- One of two side arms that hang a tilting launcher head below a turntable plate.
- Datum: the tilt axis; y fore and aft, z up.
- Turntable plate: underside at z = 70. Tapped blocks sit against the arm's inner face, with M3 threads at y = ±23 and ±32, z = 65.
- Axle: a hollow trunnion with a 25.98 mm spigot on the axis, and three M3 screws on a 40 mm circle at 30, 150 and 270 degrees.
- A ball tube 22 mm across crosses the arm at y = 0, z = 48. It is fitted from the side, and its inner end, which must pass the arm too, is bent up to z = 69.5.
- Load: head of 1.2 kg; an end-stop hit at 3 g pushes about 35 N sideways at the axis.
- Indoor use, two a year.

Everything on this arm is a hole or an edge in one plane, so it is a flat plate: 5052, 4 mm thick, laser-cut and anodised.

The ball tube's inner end is bent up, so it would not pass through a round hole. I cut a slot 24 mm wide from the top edge down to a round end about z = 48, which leaves 1 mm round the tube. The four block screws sit in the two legs beside it.

A 26.1 mm hole centres the trunnion. Below the axis the outline tapers in to save weight, because only the trunnion's flange needs metal there.

The legs have triangular windows. The weakest level, near their tops, still has about 24 mm of solid width: 35 N x 56 mm over 24 x 4² / 6 = 64 mm³ gives 31 MPa. That is far under the yield of 5052-H32, so the windows can stay.

The part in build123d (millimetres):

```python
"""Lower feed cheek, drawn flat: x here is the brief's y, y is its z, and the inner face lies on z = 0. The origin is on the tilt axis."""

import math
from build123d import *

LOWER_TILT_Z = -287
CLEAR = {2.5: 2.9, 3: 3.4, 4: 4.5, 5: 5.5, 6: 6.6, 8: 9}
THICK = 4
WINDOW_R, EDGE_R, WEB = 2, 3, 4
BLOCK = 10
BLOCK_CLOSE = 4.5
LOWER_PLATE_TOP = -213
WAY_OUT = 22
TIGHT_BEND = 24
CHEEK_Y = 38
LOWER_FOOT = LOWER_PLATE_TOP - THICK - LOWER_TILT_Z
LOWER_BLOCKS_Y = (-27.5, 27.5)
TRUNNION_PCD = 40
TRUNNION_PILOT = 26
BOTH = (-1, 1)


def polar(r, angle):
    return r * math.cos(math.radians(angle)), r * math.sin(math.radians(angle))


def bolt_circle(pcd, count, start=0.0, at=(0, 0)):
    return [(at[0] + x, at[1] + y) for x, y in (polar(pcd / 2, start + 360 * k / count) for k in range(count))]


def pair(at, half, angle=0):
    return bolt_circle(2 * half, 2, angle, at)


def rectangle(x0, y0, x1, y1):
    return [(x0, y0), (x1, y0), (x1, y1), (x0, y1)]


def anticlockwise(points):
    return points if sum(a[0] * b[1] - b[0] * a[1] for a, b in zip(points, points[1:] + points[:1])) > 0 else points[::-1]


def outline(points, r=EDGE_R, mode=Mode.ADD):
    """A polygon with every corner rounded."""
    face = Face(Wire.make_polygon(anticlockwise(points)))
    add(face.fillet_2d(r, face.vertices()), mode=mode)


def holes(points, d):
    with Locations(*points):
        Circle(d / 2, mode=Mode.SUBTRACT)


def slots(points, length, width, angle=0):
    with Locations(*points):
        SlotOverall(length, width, rotation=angle, mode=Mode.SUBTRACT)


def trimmed(cell, at, inward):
    """The part of a convex cell that lies on the inward side of a line."""
    out = []
    for a, b in zip(cell, cell[1:] + cell[:1]):
        da, db = (a - at).dot(inward), (b - at).dot(inward)
        if da >= 0:
            out.append(a)
        if da * db < 0:
            out.append(a + (b - a) * (da / (da - db)))
    return out


def windows(cells, field, keep=(), land=6.0, web=WEB):
    """Round-cornered windows: the cells within a convex field, with webs between them and a land round each point to keep."""
    faces, field = [], [Vector(p) for p in anticlockwise(field)]
    for cell in cells:
        cell = rim = [Vector(p) for p in anticlockwise(cell)]
        for border, margin in ((rim, web / 2), (field, 0)):
            for a, b in zip(border, border[1:] + border[:1]):
                inward = Vector(a.Y - b.Y, b.X - a.X).normalized()
                cell = trimmed(cell, a + inward * (margin + WINDOW_R), inward)
        for x, y, *r in keep:
            if cell:
                away = (sum(cell, Vector()) / len(cell) - Vector(x, y + 1e-3)).normalized()
                cell = trimmed(cell, Vector(x, y) + away * ((r[0] if r else land) + WINDOW_R), away)
        cell = [a for a, b in zip(cell, cell[1:] + cell[:1]) if (a - b).length > 0.8]
        if len(cell) > 2 and Face(Wire.make_polygon(cell)).area > 6:
            faces.append(Face(Wire.make_polygon(cell).offset_2d(WINDOW_R)))
    if faces:
        add(faces, mode=Mode.SUBTRACT)


def truss(field, across, up, keep=(), land=6.0, web=WEB):
    """A lattice of triangles that fills a convex field."""
    xs, ys = [p[0] for p in field], [p[1] for p in field]
    x0, y0 = min(xs) - web / 2, min(ys) - web / 2
    w, h, cells = (max(xs) + web / 2 - x0) / across, (max(ys) + web / 2 - y0) / up, []
    for i in range(across):
        for j in range(up):
            a, b, c, d = rectangle(x0 + i * w, y0 + j * h, x0 + (i + 1) * w, y0 + (j + 1) * h)
            cells += [[a, b, c], [a, c, d]] if (i + j) % 2 else [[a, b, d], [b, c, d]]
    windows(cells, field, keep, land, web)


LOWER_FEED = Vector(0, 0, 2 * TIGHT_BEND)


def trunnion_turn(feed):
    return math.degrees(math.atan2(feed.Z, feed.Y)) + 60


def trunnion_screws(feed):
    return bolt_circle(TRUNNION_PCD, 3, trunnion_turn(feed))


LOWER_CHEEK_SCREWS = [p for y in LOWER_BLOCKS_Y for p in pair((y, LOWER_FOOT - BLOCK / 2), BLOCK_CLOSE)]

with BuildPart() as cheek:
    with BuildSketch():
        outline([(-CHEEK_Y, LOWER_FOOT), (-CHEEK_Y, 10), (-26, -20), (-12, -31), (12, -31), (26, -20), (CHEEK_Y, 10), (CHEEK_Y, LOWER_FOOT)], 6)
        holes([(0, 0)], TRUNNION_PILOT + 0.1)
        holes(LOWER_CHEEK_SCREWS + trunnion_screws(LOWER_FEED), CLEAR[3])
        slots([(0, LOWER_FOOT)], 2 * (LOWER_FOOT - LOWER_FEED.Z) + WAY_OUT + 2, WAY_OUT + 2, 90)  # the chute passes here
        for s in BOTH:
            truss(rectangle(s * 17, 20, s * 33, LOWER_FOOT - 12), 1, 1)
    extrude(amount=THICK)

result = cheek.part
```
